An air cylinder of 25 mm bore pushes a carriage along a steel tube, and it needs a foot at each end. Its axis runs parallel to the tube, 17 mm off the tube's flat face. Each end has a threaded nose M22x1.5, 22 mm long, with a nut 8 mm thick that clamps the foot against the cylinder's shoulder. The tube wall has M5 threads 16 mm above and 16 mm below the axis.

At 6 bar the cylinder pushes with 295 N; assume that one foot takes it all. A block on another carriage passes 25 mm above the axis, and a cable chain runs 55 mm off the tube's face. The bent plate that draws the chain passes closer, 35 mm off that face, and reaches down to 3 mm above the axis. Two per robot, so 120 a year, for a dry hall.

The nose leaves 22 - 8 = 14 mm for the foot, so I make it 12 thick: a plain block of 6061, 44 high and standing 33 off the tube, milled all over. At 120 a year no tooling is worth having for a shape this simple.

The nose passes through a 22.2 mm bore. Two M5 screws go in from the outer face, beside the bore, with their heads sunk 6 mm. They leave about 2 mm of metal to the bore.

The push acts 17 mm off the tube and tips the foot with 295 x 0.017 = 5 N m. Over half the base, 6 mm, that is 0.84 kN on two M5 screws, which they hold easily. The top ends 22 mm above the axis, 3 below the passing block. The outer face clears the chain's plate by 35 - 33 = 2 mm, so the screw heads must stay sunk.

The model, in build123d:

```python
"""Cylinder foot."""

from build123d import *

X, Y, Z = Vector(1, 0, 0), Vector(0, 1, 0), Vector(0, 0, 1)
CUT = Mode.SUBTRACT


def row(count, pitch):
    return [(k - (count - 1) / 2) * pitch for k in range(count)]


CLEAR = {3: 3.4, 4: 4.5, 5: 5.5, 6: 6.6, 8: 9, 10: 11, 12: 13.5, 16: 17.5}
HEAD = {3: 5.5, 4: 7, 5: 8.5, 6: 10, 8: 13, 10: 16, 12: 18}
SUNK = {m: m + 0.5 for m in HEAD}
GANTRY_Y = 590
GANTRY_W = 270
GANTRY_BACK = GANTRY_Y + GANTRY_W / 2
TRAVERSE_Y = 742
NOSE_D = 22
CYLINDER_FOOT_T, CYLINDER_FOOT_H, CYLINDER_FOOT_HOLES = 12, 33, row(2, 32)


def at(point, z=Z, x=None):
    """A place with its z, and its x if that matters."""
    return Plane(point, x_dir=x if x is not None else (Y if abs(z.X) > 0.9 else X), z_dir=z).location


def block(x0, x1, y0, y1, z0, z1, mode=Mode.ADD):
    with Locations(((x0 + x1) / 2, (y0 + y1) / 2, (z0 + z1) / 2)):
        Box(abs(x1 - x0), abs(y1 - y0), abs(z1 - z0), mode=mode)


def bosses(points, way, d, length, mode=Mode.ADD):
    with Locations(*[at(p, way) for p in points]):
        Cylinder(d / 2, length, align=(Align.CENTER, Align.CENTER, Align.MIN), mode=mode)


def holes(points, out, d, depth):
    """Holes into the face that looks toward out."""
    bosses(points, -out, d, depth, CUT)


def counterbored(points, out, m, depth, sunk=None):
    holes(points, out, CLEAR[m], depth)
    holes(points, out, HEAD[m] + 1, sunk or SUNK[m])


with BuildPart() as p:
    block(-CYLINDER_FOOT_T / 2, CYLINDER_FOOT_T / 2, 0, CYLINDER_FOOT_H, -22, 22)
    holes([(CYLINDER_FOOT_T / 2, TRAVERSE_Y - GANTRY_BACK, 0)], X, NOSE_D + 0.2, CYLINDER_FOOT_T)
    counterbored([(0, CYLINDER_FOOT_H, z) for z in CYLINDER_FOOT_HOLES], Y, 5, CYLINDER_FOOT_H, 6)

result = p.part
```
